We need the face plate of a child's toy robot, a plain round plate that gets a printed smile. It must survive the toy falling forward, though the pen, its arms and the shell below the face meet the floor before it.

Take the centre of its front as datum. It lies in a round recess 1.5 deep, 55.84 across at the floor and 56.14 at the mouth, and should end flush with the rim at the top and sides; toward the bottom the shell stands up to 5.5 in front of it. The recess is tipped back by 4.5° from upright. Two holes of 1.7 go through its 2 mm floor, 20 to the left and right of centre. They run level, not square to the recess. The smile must not end up crooked, and nothing may show on the front or the rim. Indoor use, sticky fingers, 100,000 a year.

Polycarbonate survives the fall at 1.5 mm thick and copies a polished cavity, so the injection-moulded front needs only the print. The disc is 55.8 mm across in front and slightly less behind, which leaves 0.08 mm a side at the recess floor and 0.17 at the mouth. A 0.2 mm bevel takes the sharpness off the front edge.

Two 1.5 mm pegs enter the holes and fix the smile's angle; adhesive in the recess does the holding. The pegs run level like their holes, 4.5 degrees off square to the disc, so it goes straight in. Their tips are chamfered by 0.3 mm.

A gate on the rim would leave a stub in that narrow gap, and one on the front would be seen. I gate on the tip of a peg, where the mark disappears into its hole.

CAD program (build123d, mm):

```python
"""Face disc, drawn at its place in the toy: the centre of its front is at (0, FACE_Y, FACE_Z), z is up and the front looks toward -y."""

import math
from build123d import *

DRAFT = 0.6
FACE_D, FACE_T, FACE_Y, FACE_Z, FACE_TILT = 55.8, 1.5, -44.5, 83.4, 4.5
FACE_PLANE = Plane(Location((0, FACE_Y, FACE_Z), (90 - FACE_TILT, 0, 0)))
FACE_PEGS, FACE_PEG_D = [(-20, 0), (20, 0)], 1.5


def turned(points):
    """A solid of revolution about z from (radius, height) corners."""
    with BuildPart() as solid:
        with BuildSketch(Plane.XZ):
            with BuildLine():
                Polyline(*points, close=True)
            make_face()
        revolve(axis=Axis.Z)
    return solid.part


def pegs(places, d, start, end, draft=DRAFT):
    """Round bosses or holes along z: d across at start, and wider by the draft toward end."""
    far = d / 2 + abs(end - start) * math.tan(math.radians(draft))
    peg = turned([(0, start), (d / 2, start), (far, end), (0, end)])
    return [Pos(place) * peg for place in places]


def face_pegs(more=0):
    """Two pegs along y behind the face."""
    return [Pos(0, FACE_Y + FACE_T / 2, FACE_Z) * Rot(-90, 0, 0) * peg for peg in pegs(FACE_PEGS, FACE_PEG_D + 2 * more, 0, 2.8 + 20 * more, 0)]


with BuildPart() as disc:
    add(FACE_PLANE * turned([(0, 0), (FACE_D / 2 - 0.2, 0), (FACE_D / 2, -0.2), (FACE_D / 2 - 0.06, -FACE_T), (0, -FACE_T)]))
    add(face_pegs())
    chamfer([e for f in disc.faces().filter_by(Axis.Y) for e in f.edges()], 0.3)

result = disc.part
```
